When someone overfills the tank of a fog machine, liquid runs down its rear wall towards the air inlet. This part must lead it past.

- Datum: the inlet's centre on the flat, upright wall; x across, z up.
- The inlet's grille is 148 × 80 mm and stands 3.7 mm out from the wall, screw heads included. It must stay removable.
- The wall is PP, 4 mm thick, with dry electronics behind it, so it should not be pierced.
- The wall's upper edge is at z = 94.
- Two sealed plugs begin at x = 86 and reach up to z = 25. They may get wet.
- Disinfectant, cleaning cloths.
- 300 a year.

A small roof over the grille is enough, provided it slopes to both sides and leaves no gap at the wall. I cut it from 15 mm PP sheet and weld its flat back to the wall, which needs no holes and no sealant.

It is a gable 168 mm wide, so liquid leaves it 10 mm outside the grille on each side. Each half falls 15 mm over 84 mm, about 10°, and the band is 15 mm high all along. Its lower corners sit 2 mm above the grille, which can still be unscrewed and taken off. The peak ends at z = 72, well below the wall's edge.

Standing 15 mm out, it reaches 11 mm beyond the screw heads, so drops from its front edge fall clear of the grille. The corners are rounded 3 mm for the cleaning cloth. The whole shape is one flat outline, so a CNC router cuts it without a special tool; a laser would melt the edges of PP this thick.

CAD program (FreeCAD, mm):

```python
"""Inlet hood."""

import FreeCAD as App
import Part
from FreeCAD import Vector

EAVE_W = 168
EAVE_H = 15
EAVE_T = 15
EAVE_RISE = 15


def make_inlet_hood():
    """A gable, welded on the rear wall over the air grille. Its origin lies on the wall, 42 above the inlet's centre; y points up, z out of the wall."""
    profile = Part.makePolygon([
        Vector(0, EAVE_RISE, 0),
        Vector(EAVE_W / 2, 0, 0),
        Vector(EAVE_W / 2, EAVE_H, 0),
        Vector(0, EAVE_RISE + EAVE_H, 0),
        Vector(-EAVE_W / 2, EAVE_H, 0),
        Vector(-EAVE_W / 2, 0, 0),
        Vector(0, EAVE_RISE, 0),
    ])
    hood = Part.Face(profile).extrude(Vector(0, 0, EAVE_T))
    upright_edges = [e for e in hood.Edges if e.BoundBox.ZLength > EAVE_T / 2]
    return hood.makeFillet(3, upright_edges)


result = make_inlet_hood()
Part.show(result)
```
